Each belt pulley on our pallet tracks turns between two side supports at the end of a 40 x 40 mm rail. Please design that support; we need 168 a year.

All sizes are from the pulley's axis, which is level with the rail's centre. The rail ends 30 mm away at driven pulleys and 33 mm away at idlers. Its side has a 10 mm slot for M6 nuts. The bearing is a 6805, 25 x 37 x 7 mm, and its inner face lies in the plane of the rail's side. A 32 mm guard tube ends inside some of the supports, beyond the bearing.

Pallets pass 26.35 mm above the axis. At idlers a set screw pushes the support outward, 12 mm above the axis; its block begins 84 mm away. One support carries 200 N in normal running and 350 N if the drive stalls.

The support must hold the bearing square and take the belt's pull without relying on friction. I mill it from 6061, with the seat and all locating faces on one side, so they come from one clamping.

The plate is 10 mm thick and 50 mm high, which keeps it 1.35 mm under the pallets. The 37 mm seat is 7.3 mm deep; the spare 0.3 mm takes up the rail's width tolerance. Behind it a 32.3 mm hole leaves a shoulder for the outer ring and admits the guard tube.

A rib 3 mm high meets the rail's end 30 mm from the axis and takes the pull at driven pulleys. At idlers the same rib leaves 3 mm for belt take-up, and the set screw takes the pull. Its block is clamped in the slot by one M8 screw, so there the pull still rests on friction and the need is missed. Tighten that screw to 20 N m: it then presses with about 12 kN and, at a friction of 0.1, holds 1.2 kN against 350 N. If the block does slip, the rib stops the support after 3 mm, with the belt slack. To meet the need, that gap must be filled. Once the belt is tight, slip steel shims, 10 mm wide and 40 mm long, between each rib and the rail's end, from above and beside the belt. Then back the set screw off, so that the rib presses on them, and tighten the support's M6 screws. The rib then takes the pull here too: 350 N on about 85 mm² is 4 N/mm². A tongue 9.9 mm wide lies in the slot and keeps the support level while it slides. Two M6 screws clamp it, 48 and 68 mm from the axis. The tail ends at 78 mm, in a flat face for the set screw.

The model, in OpenSCAD:

```openscad
// Pulley support (cheek). Z is the pulley's axis, X runs along the rail and Y is up; the rail's side lies on z = 10.

$fn = 96;
eps = 0.01;

CLEARANCE = 6.6;  // M6
STRUT = 40;
SLOT = 10;
PULLEY_GAP = 30;
PULLEY_BEARING = [25, 37, 7];  // 6805
CHEEK_SEAT = PULLEY_BEARING[2] + 0.3;
GUARD = 32;
CHEEK_THICK = 10;
CHEEK_HIGH = 50;
CHEEK_NOSE = 27;
CHEEK_TAIL = 78;
CHEEK_SCREWS = [48, 68];
CHEEK_HOLE = GUARD + 0.3;
// a rib meets the rail's end and a tongue lies in its slot
CHEEK_KEY = 3;
CHEEK_RIB = 22;
CHEEK_TONGUE = [38, SLOT - 0.1];

NOSE_RADIUS = 8;
TAIL_RADIUS = 3;
TAIL_DROP = 8;  // from the full height to the tail's corner

// A box between limits.
module block(x, y, z) {
    translate([x[0], y[0], z[0]])
        cube([x[1] - x[0], y[1] - y[0], z[1] - z[0]]);
}

function both(size) = [-size / 2, size / 2];

module cheek_outline() {
    slope = TAIL_DROP / (CHEEK_TAIL - PULLEY_GAP);
    // centre of the tail's rounding, tangent to the end and to the sloping side
    tail_x = CHEEK_TAIL - TAIL_RADIUS;
    tail_y = CHEEK_HIGH / 2 - slope * (tail_x - PULLEY_GAP)
        - TAIL_RADIUS * sqrt(1 + slope * slope);

    hull() {
        translate([0, -CHEEK_HIGH / 2])
            square([PULLEY_GAP, CHEEK_HIGH]);
        for (side = [-1, 1]) {
            translate([NOSE_RADIUS - CHEEK_NOSE, side * (CHEEK_HIGH / 2 - NOSE_RADIUS)])
                circle(NOSE_RADIUS);
            translate([tail_x, side * tail_y])
                circle(TAIL_RADIUS);
        }
    }
}

module bearing_bore() {
    translate([0, 0, -eps])
        cylinder(d = CHEEK_HOLE, h = CHEEK_THICK + 2 * eps);
    // H7 seat for a 6805
    translate([0, 0, CHEEK_THICK - CHEEK_SEAT])
        cylinder(d = PULLEY_BEARING[1], h = CHEEK_SEAT + eps);
    translate([0, 0, CHEEK_THICK - 0.4])
        cylinder(r1 = PULLEY_BEARING[1] / 2, r2 = PULLEY_BEARING[1] / 2 + 0.4 + eps, h = 0.4 + eps);
}

difference() {
    union() {
        linear_extrude(CHEEK_THICK) cheek_outline();
        block([CHEEK_RIB, PULLEY_GAP], both(STRUT), [0, CHEEK_THICK + CHEEK_KEY]);
        block([CHEEK_TONGUE[0], CHEEK_TAIL], both(CHEEK_TONGUE[1]), [0, CHEEK_THICK + CHEEK_KEY]);
    }
    bearing_bore();
    for (x = CHEEK_SCREWS)
        translate([x, 0, -eps])
            cylinder(d = CLEARANCE, h = CHEEK_THICK + CHEEK_KEY + 2 * eps);
}
```
